The rear end of a balancing cylinder swings on a fixed pin. Design the end piece that joins the barrel to that pin.

All distances start at the pin's centre. A spherical bearing, 62 mm outside with an outer ring 22 mm wide, sits centrally on the pin. The pin is 40 mm thick in the bearing and thickens to 50 mm toward the casting. The casting that holds the pin has its face 40 mm to one side, and the piece must swing past it. The barrel is a tube 70 mm outside, and its end stands at 45 mm. Four M10 tie rods run along it to the cylinder's head, at ±28 mm along the pin and ±33 mm across it; they take the whole pull.

That pull is 30 kN at rest and 35.5 kN in a fast stroke, reversing never. Movement is a slow swing through a small angle. There is no oil pressure at this end. Annual need: 400.

The pull comes in through four rods, 35.5 / 4 = 8.9 kN each, and leaves through one bearing. A block with a round end takes that path directly. It is milled from bright C45 bar and painted; a forging die would save little metal at 400 a year.

The block is 76 mm wide, which leaves 2 mm to the casting. The rounded end has a 45 mm radius, so 14 mm of steel surrounds the bearing. Across the bore about 2290 mm² carry the load at 16 MPa.

The bearing's seat is bored from one side and ends on a shoulder, which places the ring centrally. A 56 mm way continues through for the pin. At the other end a recess 5 mm deep centres the barrel. The tie rods' threads are 24 mm deep, 2.4 diameters, and stop short of the bearing's bore.

The part in FreeCAD (millimetres):

```python
"""Cylinder eye."""

import math
import FreeCAD as App
import Part
from FreeCAD import Vector

PITCH = {4: 0.7, 5: 0.8, 6: 1, 8: 1.25, 10: 1.5, 12: 1.75, 16: 2, 20: 2.5, 24: 3}
LEAD_IN = 0.8
SLIP = 0.04


def grid(dx, dy, about=(0, 0)):
    return [(about[0] + i * dx / 2, about[1] + j * dy / 2) for i in (-1, 1) for j in (-1, 1)]


def rod(base, axis, d, z0, z1, d1=None):
    """A cylinder, or a cone that ends at d1, along the axis."""
    start = base + axis * z0
    if d1 is None:
        return Part.makeCylinder(d / 2, z1 - z0, start, axis)
    return Part.makeCone(d / 2, d1 / 2, z1 - z0, start, axis)


def bored(base, axis, d, depth):
    """A seat with its lead-in: H7 for the barrel; for the bearing's ring a press fit, drawn 0.04 under."""
    top = 0.2
    return [rod(base, axis, d, -depth, top),
            rod(base, axis, d, -LEAD_IN, top, d + 2 * (LEAD_IN + top))]


def pocket(base, axis, d, depth):
    return [rod(base, axis, d, -depth, 0.2)]


def pilot_hole(m, depth):
    """Diameter and full depth of the drill that goes before a tap."""
    return round(m - PITCH[m] + 0.01, 1), depth + 2 * PITCH[m]


def tapped(base, axis, m, depth):
    d, deep = pilot_hole(m, depth)
    point = d / 2 / math.tan(math.radians(140 / 2))
    return [rod(base, axis, m, -depth, 0.2),
            rod(base, axis, d, -deep, 0.2),
            rod(base, axis, 0, -deep - point, -deep, d)]


PIVOT_SEAT = 50
BLOCK_W = 76
EYE_R = 45
BARREL_D = 70
BARREL_X = (45, 420)
EYE_BEARING = {"outer": 62, "outer_width": 22}  # spherical plain bearing GE 40, ISO 12240-1
TIE_RODS = grid(56, 66)


def eye_outline(r, length, width):
    y = -width / 2
    arc = Part.Arc(Vector(0, y, r), Vector(-r, y, 0), Vector(0, y, -r)).toShape()
    corners = [Vector(0, y, -r), Vector(length, y, -r), Vector(length, y, r), Vector(0, y, r)]
    return Part.Wire([arc] + [Part.LineSegment(a, b).toShape() for a, b in zip(corners, corners[1:])])


r = EYE_R
length = BARREL_X[0] + 5
width = BLOCK_W

side, outward = Vector(0, -width / 2, 0), Vector(0, -1, 0)
end, forward = Vector(length, 0, 0), Vector(1, 0, 0)

# pin way
cuts = pocket(side, outward, PIVOT_SEAT + 6, width + 0.3)
# bearing seat
cuts += bored(side, outward, EYE_BEARING["outer"] - SLIP, (width + EYE_BEARING["outer_width"]) / 2)
# barrel seat
cuts += bored(end, forward, BARREL_D, 5)
# tie rods
for y, z in TIE_RODS:
    cuts += tapped(end + Vector(0, y, z), forward, 10, 24)

piece = Part.Face(eye_outline(r, length, width)).extrude(Vector(0, width, 0))
for tool in cuts:
    piece = piece.cut(tool)

result = piece.removeSplitter()
Part.show(result)
```
